Four identical rods on each aeroplane link the servos to the control surfaces, which makes 20,000 a year. Design the rod.

Start from the hole in the servo's arm.
- The arm is 2 mm thick and the hole 1.6 mm across.
- The horn's pin is parallel to that hole and 68 mm away. The line to it runs 3.2 mm to one side of the arm's mid-plane.
- A bought clevis snaps on that pin. It is 20 mm long from the pin to its end, and is tapped M1.6, 9 mm deep.

The arm swings up to 45° each way. With the servo stalled there, the rod sees 20 N in push or pull. The crew must be able to trim the length by 2 mm either way, and the rod must not come out of the arm in flight. It works in the open air, in dew and sun.

A bent wire does the whole job in one piece. Stainless spring steel, 1.4 mm thick, turns freely in the 1.6 mm hole and suits a rolled M1.6 thread, which raises the metal to full size.

In push, a pinned wire 68 mm long buckles at about 76 N, against 20 N. The 3.2 mm offset bends it with 64 N mm, or about 240 MPa, which spring steel takes easily.

A Z-bend holds it in the arm without a clip. The step is 6.4 mm. Less two bends of 2.1 mm radius, that leaves 2.2 mm of straight wire inside the 2 mm arm. A 6 mm tail beyond it stops the rod from slipping out.

The tail's bend has to pass through the arm as well. Its radii are 1.4 mm inside and 2.8 mm outside, so a plain hole 2 mm long would have to be 2.8 − √(1.4² − 1²) = 1.82 mm wide, and this one is 0.22 mm short of that. The hole is therefore countersunk at 90° on both sides, 0.4 mm deep and 2.4 mm across, before the rod is hooked in: the narrow part is then 1.2 mm long, and 2.8 − √(1.4² − 0.6²) = 1.54 mm is enough. In a stall the wire bears on that part with 20 / (1.4 × 1.2) = 12 MPa, which a nylon arm takes.

The straight leg is 68 − 20 + 6 = 54 mm, so 6 mm of thread sits in the clevis at mid trim. It can go 3 mm deeper, or come out 3 mm and keep 3 mm of grip. The threaded end is 10 mm long.

The model, in build123d:

```python
"""Pushrod. The clevis is screwed along it to trim the surface; once its pin is in the horn, neither can turn.

The origin is on the axis of the arm's hole, 3.2 mm from the arm's mid-plane, in line with the long leg; y points to the horn.
That hole is countersunk 0.4 mm deep on both sides, to let the tail's bend through.
"""

from build123d import *

WIRE, WIRE_BEND, Z_STEP, Z_TAIL, LINK = 1.4, 2.1, 6.4, 6, 68
ROD_THREAD, CLEVIS_GRIP = (1.6, 10), 6
CLEVIS_LONG = 20
ROD_LONG = LINK - CLEVIS_LONG + CLEVIS_GRIP

with BuildPart() as part:
    with BuildLine() as path:
        FilletPolyline((0, ROD_LONG), (0, 0), (-Z_STEP, 0), (-Z_STEP, -Z_TAIL), radius=WIRE_BEND)
    with BuildSketch(Plane.XZ.offset(-ROD_LONG)):
        Circle(WIRE / 2)
    sweep(path=path.line)
    with BuildSketch(Plane.XZ.offset(-ROD_LONG)):
        Circle(ROD_THREAD[0] / 2)
    extrude(amount=ROD_THREAD[1])

result = part.part
```
